- Carries a 150 g action camera on the nose of a quadcopter and lets it tilt.
- Datum: top face of the 2.5 mm top plate; x across, y aft from the motors' centre.
- Four M3 × 8 screws with 5.7 mm heads pass down at (±13.5, -67.1) and (±12, -30.5). They also hold the plate, and need at least 3.5 mm of thread below it.
- The camera has two fingers 3 mm thick, 3.2 mm apart, rounded about an M5 bolt to a radius of 7.5 mm.
- The M5 nut, 8 mm across flats, must hold itself.
- A battery pad begins at y = -33.8 on the centre line and y = -26.5 at x = ±10.5.
- Room above the plate: 20 mm.
- Load: 15 N at the camera. It should give in a crash.
- 1,000 a year.

To give in a crash and still grip the camera, the mount is moulded in TPU.

The screws leave room for a base of 2 mm. Their heads sink 0.4 mm into it, which keeps them under tension. That leaves 8 - 1.6 - 2.5 = 3.9 mm in the thread below.

Three lugs take the camera's fingers. The middle lug is 2.9 mm and each gap is 3.3 mm, so the fingers slide in and the bolt draws up the play. The hinge is 8.7 mm above the plate, and a clearance of 7.8 mm radius lets the fingers turn. The lugs reach 16 mm, inside the 20 mm allowed.

The left lug has a hexagonal pocket 7.7 mm across flats, which grips the 8 mm nut. The right lug has a flared seat for the bolt head. The outer lugs blend into the base with 6.5 mm radii, because bending peaks at their roots.

CAD program (build123d, mm):

```python
"""Camera mount."""

import math
from build123d import *

FAR = 80  # reach of cuts and trims that run right through
M3_HOLE = 3.2
FRONT_POST = (12, -30.5)
CAMERA_Y = -64.5
CAMERA_BAY = 22
RAIL_T = 5
BRACKET_X = (CAMERA_BAY + RAIL_T) / 2
BRACKET_TOP_SCREW = -2.6
MOUNT_T = 2
HINGE_Y, HINGE_H, LUG_R = -50.3, 8.7, 7.3
FINGER_T, FINGER_GAP, FINGER_PLAY = 3, 3.2, 0.3  # the camera's two fingers; the bolt draws up the play
LUG_T, LUG_GAP = FINGER_GAP - FINGER_PLAY, FINGER_T + FINGER_PLAY
LUG_SPAN, HINGE_HOLE = 20.6, 5.3
LUG_LEAN, LUG_BLEND, MID_LUG_BLEND, FINGER_R = 12, 6.5, 1.5, 7.8
HINGE_SEAT_D, HINGE_SEAT_X, HINGE_SEAT_FLARE = 9.6, 7.8, 12
HINGE_NUT_AF, HINGE_NUT_X, HINGE_NUT_MOUTH, HINGE_NUT_LEAD = 7.7, 7, 8.3, 0.6  # the left lug grips an ISO 4032 M5 nut, 8 across flats
MOUNT_OUTLINE = [(0, -59.6, 9), (8.4, -63.2, 5), (9.3, -71.4, 3), (16.7, -71.4, 4.2), (16.7, -50, 6), (15.2, -45.5, 10), (15.4, -26.7, 2), (10.6, -26.8, 4), (0, -34.1, 2)]
UP = (Align.CENTER, Align.CENTER, Align.MIN)


def rounded(corners, plane=Plane.XY):
    """A face inside corners (x, y, radius)."""
    with BuildSketch(plane) as shape:
        with BuildLine():
            FilletPolyline(*[c[:2] for c in corners], radius=[c[2] for c in corners], close=True)
        make_face()
    face = shape.sketch.face()
    return face if face.normal_at().dot(plane.z_dir) > 0 else -face


def across(half):
    """Completes a half outline about the Y axis."""
    return half + [(-x, y, r) for x, y, r in reversed(half) if x]


def both_sides(corners):
    return [corners, [(-x, y, r) for x, y, r in corners]]


def pairs(*points):
    return [(side * x, y) for x, y in points for side in (1, -1)]


BRACKET_TOPS = pairs((BRACKET_X, CAMERA_Y + BRACKET_TOP_SCREW))
MOUNT_SCREWS = BRACKET_TOPS + pairs(FRONT_POST)


def over_lug(blend, x):
    """What lies over a lug, from the side: a round top whose leaning flanks blend into the base."""
    lean = math.radians(LUG_LEAN)
    apex = HINGE_H + LUG_R / math.sin(lean)
    foot = (apex - MOUNT_T) * math.tan(lean)
    half = [(0, apex, LUG_R), (foot, MOUNT_T, blend), (FAR, MOUNT_T, 0), (FAR, FAR, 0)]
    return rounded(across(half), Plane.YZ.shift_origin((0, HINGE_Y, 0)).offset(x))


def hinge_bores():
    """The bolt's way through the lugs: from the middle out to its flared seat on the right, and to the nut's pocket on the left."""
    half, right = LUG_SPAN / 2, Plane.YZ.shift_origin((0, HINGE_Y, HINGE_H))
    left = right.rotated((0, 0, 180)).shift_origin(right.origin)
    with BuildPart() as seat:
        with Locations(right):
            Cylinder(HINGE_HOLE / 2, half, align=UP)
        with BuildSketch(right.offset(HINGE_SEAT_X)):
            Circle(HINGE_SEAT_D / 2)
        extrude(amount=half, taper=-HINGE_SEAT_FLARE)
    with BuildPart() as pocket:
        with Locations(left):
            Cylinder(HINGE_HOLE / 2, half, align=UP)
        for x, flats in ((HINGE_NUT_X, HINGE_NUT_AF), (half - HINGE_NUT_LEAD, HINGE_NUT_AF), (half, HINGE_NUT_MOUTH), (HINGE_SEAT_X + half, HINGE_NUT_MOUTH)):
            with BuildSketch(left.offset(x)):
                RegularPolygon(flats / 2, 6, major_radius=False)
        loft(ruled=True)
    return seat.part, pocket.part


half, top = LUG_SPAN / 2, HINGE_H + LUG_R + 1
with BuildPart() as mount:
    extrude(rounded(across(MOUNT_OUTLINE)), top)
    for flank in both_sides([(half, top, 0), (half, MOUNT_T, LUG_BLEND), (FAR, MOUNT_T, 0), (FAR, top, 0)]):
        extrude(rounded(flank, Plane.XZ), FAR, mode=Mode.SUBTRACT)
    extrude(over_lug(LUG_BLEND, -LUG_SPAN), 2 * LUG_SPAN, mode=Mode.SUBTRACT)
    extrude(over_lug(MID_LUG_BLEND, -LUG_T / 2), LUG_T, mode=Mode.SUBTRACT)
    with Locations(*[(x, HINGE_Y, MOUNT_T) for x, _ in pairs(((LUG_T + LUG_GAP) / 2, 0))]):
        Box(LUG_GAP, FAR, top, align=UP, mode=Mode.SUBTRACT)
    hinge = Plane.YZ.shift_origin((0, HINGE_Y, HINGE_H))
    with BuildSketch(hinge.offset(LUG_T / 2), hinge.offset(-LUG_T / 2 - LUG_GAP)):  # room for the camera's two fingers
        Circle(FINGER_R)
    extrude(amount=LUG_GAP, mode=Mode.SUBTRACT)
    add(hinge_bores(), mode=Mode.SUBTRACT)
    with Locations(*MOUNT_SCREWS):
        Hole(M3_HOLE / 2)

result = mount.part
```
